Each payload rail of an outdoor carrier stands on spacers above the vehicle's flat top plate. Please design the spacer; we use 720 a year.

The rail is a steel tube 40 mm wide with its underside 13 mm above the plate. One M8 screw drops through the rail's lower wall, this part and the 3 mm aluminium plate into the frame. Below the plate, a 16 mm metal ring round the screw passes the clamping force on.

Take a payload of 150 kg resting on only two of the spacers: 735 N on each, besides the screw's clamping force of up to 15 kN. The screw must stay tight through years of shaking, rain and washing.

The screw's clamping force rules here, not the payload. A plastic block would creep under it and let the screw loosen, so the spacer is solid 6061-T6 aluminium, which also suits the wet and the aluminium plate below.

It is a plain block, 20 × 40 mm in plan and 13 mm high, with one 9 mm hole in its middle. Sawing it from flat bar and drilling it in a jig is all it needs, and it is coated afterwards.

The force does not spread over the whole face: it goes down into the 16 mm ring, so count only the face above that, π/4 × (16² − 9²) = 137 mm². The full 15 kN presses it with 109 MPa, and the 735 N of payload adds only 5 MPa. Together that is under half of the 240 MPa at which this aluminium yields. It is half as wide as the rail, so nothing sticks out beside it.

The part in CadQuery (millimetres):

```python
"""Rail foot."""

import cadquery as cq

CLEAR = {3: 3.4, 4: 4.5, 5: 5.5, 6: 6.6, 8: 9, 10: 11, 12: 13.5}
BEAM_Z = 334
BEAM_HIGH = 126
BEAM_TOP = BEAM_Z + BEAM_HIGH
TOP_T = 3
GASKET_GAP = 4
TOP_Z = BEAM_TOP + GASKET_GAP + TOP_T
RAIL_Z = 480
RAIL_FOOT = (20, 40)

result = (
    cq.Workplane("XY")
    .rect(*RAIL_FOOT)
    .circle(CLEAR[8] / 2)
    .extrude(RAIL_Z - TOP_Z)
)
```
